- The front door of a laboratory instrument shows the maker's nameplate above a touchscreen. This part lies between door and nameplate and gives the white plate a dark border.
- Datum: the upper edge of the screen's bezel, on the door's vertical centreline. The bezel is 204 mm wide and stands 6 mm off the door.
- The door is flat, powder-coated steel for 80 mm above the datum; there its top bend begins.
- The nameplate is 197 × 34 mm and 1.5 mm thick, with 2 mm corners. Its middle lies 46.5 mm above the datum.
- The sides should line up with the bezel, and nothing may stand further out than the bezel does.
- No load but wiping with alcohol-free cleaner. Room temperature.
- 40 a year.

A border that lines up with the screen fixes the width at 204 mm, which leaves (204 − 197)/2 = 3.5 mm beside the nameplate. The same 3.5 mm above and below makes the height 41 mm. The corners have a radius of 5 mm, close to the nameplate's 2 mm plus the border, so the border stays nearly even round them.

I choose black acrylic sheet, 3 mm thick. Its colour goes right through, so the visible edge needs no paint, and a laser leaves that edge smooth. Forty a year would not repay a mould.

With the nameplate on it, the stack is 3 + 1.5 = 4.5 mm high and stays 1.5 mm behind the bezel's front. Both faces are plain and flat. Adhesive holds the base to the door and the nameplate to the base, so the door needs no holes here.

The part in FreeCAD (millimetres):

```python
"""Nameplate base.

The origin is the middle of the face that lies on the door, 46.5 mm above the datum; y points up the door and z out of it.
"""

import FreeCAD as App
import Part
from FreeCAD import Vector

NAMEPLATE_BASE, NAMEPLATE_BASE_T = (204, 41), 3
CORNER_R = 5

w, h = NAMEPLATE_BASE
base = Part.makeBox(w, h, NAMEPLATE_BASE_T, Vector(-w / 2, -h / 2, 0))
upright = [e for e in base.Edges if abs(e.CenterOfMass.z - NAMEPLATE_BASE_T / 2) < 1e-6]
base = base.makeFillet(CORNER_R, upright)

result = base
Part.show(result)
```
